This part extends a shaft in a robot's wrist to its second bearing, and clamps a bevel gear against that shaft's shoulder. Measured from the gear's front face, the shaft's end stands out 10 mm with a diameter of 21 mm and an M10 thread inside, the gear's tooth gaps begin at about 37 mm diameter, and a needle bearing for a 28 mm track, with no inner ring, lies from 74 to 94 mm. The gear's teeth press sideways with up to 6.9 kN between the two bearings, the shaft turns both ways in oil, the part goes in from outside through a narrow opening of 37 mm diameter, and 1,500 are needed a year.

The needles run directly on this part, so it needs a hard, ground track. It is turned from 16MnCr5 and case-hardened, then ground on the track, in the pilot bore and on the clamping face.

The body is 28 mm in diameter and the whole part 95 mm long, which takes it 1 mm past the bearing. At the gear it has a collar of 35 mm. That is nearly as wide as the gear's solid face allows before the tooth gaps begin.

A pilot bore of 21 mm, 11 mm deep, centres it on the shaft's end. The end fills only 10 mm, so the part bears on the gear and never on the shaft. One M10 screw goes through the 11 mm hole along the middle and draws shaft, gear and journal together. Its force stays inside them and does not load the bearings.

The model, in FreeCAD:

```python
"""Cross journal. The gear's front face lies at Z = 22, and the journal runs from it toward -Z."""

import FreeCAD as App
import Part
from FreeCAD import Vector

CLEARANCE = {3: 3.4, 4: 4.5, 5: 5.5, 6: 6.6, 8: 9, 10: 11, 12: 13.5, 16: 17.5}
LEAD_IN = 0.6
NEEDLE_BEARING_BORE = 28  # HK2820
SPLINE_BORE = 21
NEEDLE_FLOORS = (72, 77)
MITRE_FRONT = 22


def turned(profile):
    """A profile of (radius, height) revolved about the Z axis."""
    points = [Vector(r, 0, z) for r, z in profile]
    face = Part.Face(Part.makePolygon(points + points[:1]))
    return face.revolve(Vector(0, 0, 0), Vector(0, 0, 1), 360)


MITRE_SHAFT = NEEDLE_BEARING_BORE
CROSS_SHAFT_END = 12
CROSS_JOURNAL_END = -NEEDLE_FLOORS[0] - 1

shaft_radius = MITRE_SHAFT / 2
head_radius = 35 / 2
screw_radius = CLEARANCE[10] / 2
spline_radius = SPLINE_BORE / 2
head_back = MITRE_FRONT - 5
spline_floor = CROSS_SHAFT_END - 1

CROSS_JOURNAL_PROFILE = [
    # outside, upward
    (shaft_radius - LEAD_IN, CROSS_JOURNAL_END),
    (shaft_radius, CROSS_JOURNAL_END + LEAD_IN),
    (shaft_radius, head_back),
    (head_radius - LEAD_IN, head_back),
    (head_radius, head_back + LEAD_IN),
    (head_radius, MITRE_FRONT - LEAD_IN),
    (head_radius - LEAD_IN, MITRE_FRONT),
    # inside, downward
    (spline_radius + LEAD_IN, MITRE_FRONT),
    (spline_radius, MITRE_FRONT - LEAD_IN),
    (spline_radius, spline_floor),
    (screw_radius + LEAD_IN, spline_floor),
    (screw_radius, spline_floor - LEAD_IN),
    (screw_radius, CROSS_JOURNAL_END + LEAD_IN),
    (screw_radius + LEAD_IN, CROSS_JOURNAL_END),
]

result = turned(CROSS_JOURNAL_PROFILE)
Part.show(result)
```
